Design the fixed half of a hinge for a kiosk's 36 kg front door.

- Datum: the upright hinge axis, at the lug's top face, on which the pivot seats.
- The cabinet's side skin, 1.5 mm steel, has its outer face 9.5 mm to the right of the axis and its front edge 1 mm behind it. A box-section post backs the skin from 1 to 41 mm behind the axis.
- The pivot is a shoulder screw put in from above: 8 mm shoulder, M6 thread 11 mm long.
- The door turns 90 degrees. Its parts sweep round the front of the axis and come as near as 8.8 mm to it.
- One hinge may have to carry the whole weight, 353 N, and 140 N sideways.
- Indoors; it is never taken off the cabinet.
- Three per machine, 900 a year.

The sweep of the door sets the eye: 8 mm radius clears the 8.8 mm circle by 0.8 mm and leaves 5 mm of steel round the M6 thread. The thread is 11 mm long, so I take 12 mm plate, which holds all of it.

Behind the eye the lug widens into a foot that lies on the side skin from 3 to 50 mm behind the axis. Most of that length has the post behind it, so the load does not bend the thin skin alone. The weight acts 9.5 mm out from the weld and 26.5 mm ahead of its middle: 353 × 9.5 = 3,350 N mm bends the joint, and 353 × 26.5 = 9,350 N mm twists it. The 140 N, pulling outward, adds 140 × 26.5 = 3,710 N mm. On a weld with a 1 mm throat all round the foot, 47 mm long and 12 mm high, that makes about 10 MPa of pull and 10 MPa of shear, 14 MPa together; S235 yields at 235 MPa.

S235 welds readily. The outline is laser cut, and the hole is drilled and tapped in a jig. A small bevel where eye meets foot keeps the lug off the skin's front edge.

CAD program (build123d, mm):

```python
"""Frame lug."""

import math
from build123d import *

X, Y, Z = Vector(1, 0, 0), Vector(0, 1, 0), Vector(0, 0, 1)
CUT = Mode.SUBTRACT
SEAM = 2  # gap between two skins
HALF = 425  # the cabinet's half width
FRONT = -358
HINGE = (-HALF - 9.5, FRONT - SEAM / 2)
TAPPED_LUG_T = 12
LUG_EYE = 8


def across(axis, at):
    """The sketch plane square to an axis: (y, z) across X, (x, z) across Y, (x, y) across Z."""
    return {"X": Plane.YZ.offset(at), "Y": Plane.XZ.offset(-at), "Z": Plane.XY.offset(at)}[axis]


def outline(corners):
    """A sketch through corners (u, v) or (u, v, radius)."""
    points, turns = [Vector(c[0], c[1]) for c in corners], []
    for k, corner in enumerate(corners):
        here = points[k]
        back, on = (points[k - 1] - here).normalized(), (points[(k + 1) % len(points)] - here).normalized()
        radius, half = (corner[2] if len(corner) > 2 else 0), math.radians(back.get_angle(on)) / 2
        reach = radius / math.tan(half)
        turns.append((here + back * reach, here + (back + on).normalized() * (radius / math.sin(half) - radius), here + on * reach) if radius else (here,))
    with BuildSketch() as sketch:
        with BuildLine():
            for last, turn in zip(turns[-1:] + turns, turns):
                if (turn[0] - last[-1]).length > 1e-6:
                    Line(last[-1], turn[0])
                if len(turn) == 3:
                    ThreePointArc(*turn)
        make_face()
    return sketch.sketch


def prism(axis, sketch, start, end, mode=Mode.ADD):
    """Extrudes a sketch along an axis."""
    extrude(across(axis, start) * sketch, amount=end - start, dir={"X": X, "Y": Y, "Z": Z}[axis], mode=mode)


def rounds(axis, centres, d, start, end, mode=Mode.ADD):
    with BuildSketch() as sketch:
        with Locations(*centres):
            Circle(d / 2)
    prism(axis, sketch.sketch, start, end, mode)


def disc(d, start, end, mode=Mode.ADD):
    rounds("Z", [(0, 0)], d, start, end, mode)


skin, eye = -HALF - HINGE[0], LUG_EYE
with BuildPart() as lug:
    prism("Z", outline([(-eye, -eye, eye), (eye, -eye, eye), (eye, 1.5), (skin, 3), (skin, 50), (3, 50, 2), (-eye, 12, 10)]), -TAPPED_LUG_T, 0)
    disc(6, -TAPPED_LUG_T, 0, CUT)

result = lug.part
```
